- The front part of a light line round a robot's head, which shows its state to people in a corridor.
- It fills a slot 13 mm high in a 3 mm plastic band and must lie flush with the band on both faces.
- The band's outer face is an arc of about 326 mm radius across the front. At 112 mm to each side of the centre line it turns into tight corners, where separate lenses carry on.
- An LED strip, 10 mm high, sits behind it and is bonded to its inner face.
- Touched and wiped with disinfectant; no load besides.
- Quantity: 200 a year.

The light should read as one blue line, so the lens is tinted acrylic, which passes light and can be laser-cut with a clean edge.

The band is 3 mm thick and so is the lens, which makes it flush outside and level inside, where the LED strip is bonded. It is 12.7 mm high, leaving 0.15 mm above and below for glue.

Its ends lie where the front arc meets the tight corners. Between them there is only one gentle curve, so a straight strip is cut flat and laid hot over a form of a single radius. Taking the corners in as well would put two tight bends into the same strip, and both would have to land exactly in the slot. A joint of 0.2 mm separates it from each corner lens. The face is left plain, so it wipes clean. Laser cutting and bending leave stress in acrylic, though, and a disinfectant with alcohol then crazes it. Each bent strip must therefore be annealed on its form, at about 80 °C for a few hours, and cooled slowly before it is glued in. How it then stands up to repeated alcohol wipes is still to be tried on a glued sample.

CAD program (FreeCAD, mm):

```python
"""Front head lens. x points forward and y to the left from the head's upright axis; z is the height above the floor with the head down."""

import math
import FreeCAD as App
import Part
from FreeCAD import Vector

UP = Vector(0, 0, 1)
WALL = 3  # thickness of band and lens alike
BOND = 0.1  # glue line
HEAD_CORNER, HEAD_R, HEAD_CROWN = (103, 92), 58, (16, 15)  # the corner's centre and radius; how far front and side bulge
BAND_INSET = -0.8  # minus sets the band's outer face outside the head's outline
HEAD_LIGHT = (1313, 1326)
LENS_SPLIT = 70


def front_line(inset):
    """The middle line's front bend: its centre, its radius and the angle where it runs into the short flat."""
    (x, y), bulge, r = HEAD_CORNER, HEAD_CROWN[0], HEAD_R - inset
    front = (y ** 2 + bulge ** 2) / (2 * bulge)
    front_turn = math.asin(y / front)
    reach = x * math.cos(front_turn) + y * math.sin(front_turn) + r
    radius = front + r - 2 / math.tan(front_turn)
    return Vector((reach - radius) / math.cos(front_turn), 0, 0), radius, front_turn


def head_lens():
    """The light strip's right half, cut where the corner lens meets the front one."""
    low, high = HEAD_LIGHT
    gap = 1.5 * BOND
    centre, radius, turn = front_line(BAND_INSET + WALL / 2)
    centre.z = low + gap
    corner = Vector(HEAD_CORNER[0], -HEAD_CORNER[1], low + gap)
    split = math.radians(LENS_SPLIT)
    split_dir = Vector(math.cos(split), math.sin(split), 0)
    flat_dir = Vector(-math.sin(turn), -math.cos(turn), 0)

    def side(r):
        """Points on one face of the lens: start, middle and end of the arc, then the end of the flat."""
        points = [centre + Vector(r * math.cos(a), -r * math.sin(a), 0) for a in (0, turn / 2, turn)]
        length = (BOND - (points[2] - corner).dot(split_dir)) / flat_dir.dot(split_dir)
        return points + [points[2] + flat_dir * length]

    inner = side(radius - WALL / 2)
    outer = side(radius + WALL / 2)
    outline = Part.Wire([
        Part.Arc(*outer[:3]).toShape(),
        Part.LineSegment(outer[2], outer[3]).toShape(),
        Part.LineSegment(outer[3], inner[3]).toShape(),
        Part.LineSegment(inner[3], inner[2]).toShape(),
        Part.Arc(inner[2], inner[1], inner[0]).toShape(),
        Part.LineSegment(inner[0], outer[0]).toShape(),
    ])
    return Part.Face(outline).extrude(UP * (high - low - 2 * gap))


lens = head_lens()
result = lens.fuse(lens.mirror(Vector(0, 0, 0), Vector(0, 1, 0)))
Part.show(result)
```
